- Carries both ball bearings of a small motor's rotor, inside a robot's elbow or forearm drive, and keeps gear grease from the motor.
- Depths count from the plate's face on the gear side.
- The housing offers a seat of 41.2 mm diameter, 2 mm deep, and then a hole of 37.2 mm for 1 mm more. The ring gear covers the seat's edge.
- Both bearings are 15 × 24 × 5 mm. The rear one arrives already pressed on the shaft; the front one is fitted afterwards.
- The rotor's magnet ring has a bore of 30 mm and starts at a depth of 6 mm. The disc that carries it starts at 13 mm.
- The rotor turns at up to 4,900 rpm.
- Drive length is scarce: nothing may be added behind the rotor.
- 1,200 a year.

With no length to spare, the rear bearing goes inside the rotor; the front one lies just ahead of the magnet ring, at a depth of 0 to 5 mm. The plate has a hub of 28 mm diameter that reaches into the 30 mm magnet ring with 1 mm all round. It ends at a depth of 12 mm, 1 mm short of the disc.

The hub holds both bearings, with a lip 2 mm wide between them. Their seats differ because of the order of assembly. The rear bearing comes in with the shaft, so its seat is 24.03 mm and it slides in with retaining compound. The front seat is 23.99 mm, for a light press.

A flange of 41.16 mm, 2 mm thick, is bonded into the housing's seat, and the ring gear's edge keeps it there. A step behind it fills most of the housing's hole.

All surfaces are round, so the part is turned from 7075 bar and needs no milling. The hub's wall is 2 mm.

The model, in CadQuery:

```python
"""Small bearing plate. z = 0 is the drive's mounting face; the plate's face on the gear side lies at z = -29, and depths run from there toward -z."""

import cadquery as cq

SLIP = 0.04
LEAD = 0.4  # lead-in chamfer
DOWEL_BOND = 0.03
RIB = 3
PLATE_RIM = 2

sunk = 0
bearing = (40, 51, 5)
seal = (42, 48, 4)
gear_length = 20
stator = (37, 50, 12)
rotor_bearing = (15, 24, 5)
keys_m, keys_circle = 2.5, 45.5

wall = sunk - seal[2] - bearing[2] - gear_length
rib = wall - RIB
disc = wall - 2 * rotor_bearing[2] - 3
rim = keys_circle - keys_m - 1.8  # the bearing plate's seat, and the bore behind it
throat = min(rim - 4, stator[1] - 6)

_, outside, width = rotor_bearing
tight, sliding = outside - 0.01, outside + DOWEL_BOND  # M6, F7


def cylinder(top, diameter, bottom):
    return cq.Workplane("XY", origin=(0, 0, bottom)).circle(diameter / 2).extrude(top - bottom)


flange = cylinder(wall, rim - SLIP, wall - PLATE_RIM).faces("<Z").edges().chamfer(LEAD)
step = cylinder(wall, throat - 1, rib).faces("<Z").edges().chamfer(LEAD)
hub = cylinder(wall, outside + 4, disc + 1)

result = (
    flange.union(step)
    .union(hub)
    .cut(cylinder(wall, outside - 2, disc + 1))
    .cut(cylinder(wall, tight, wall - width))
    .cut(cylinder(disc + 1 + width, sliding, disc + 1))
    .edges(cq.selectors.RadiusNthSelector(0))
    .chamfer(LEAD)
    .faces("<Z or >Z")
    .edges()
    .chamfer(LEAD)
)
```
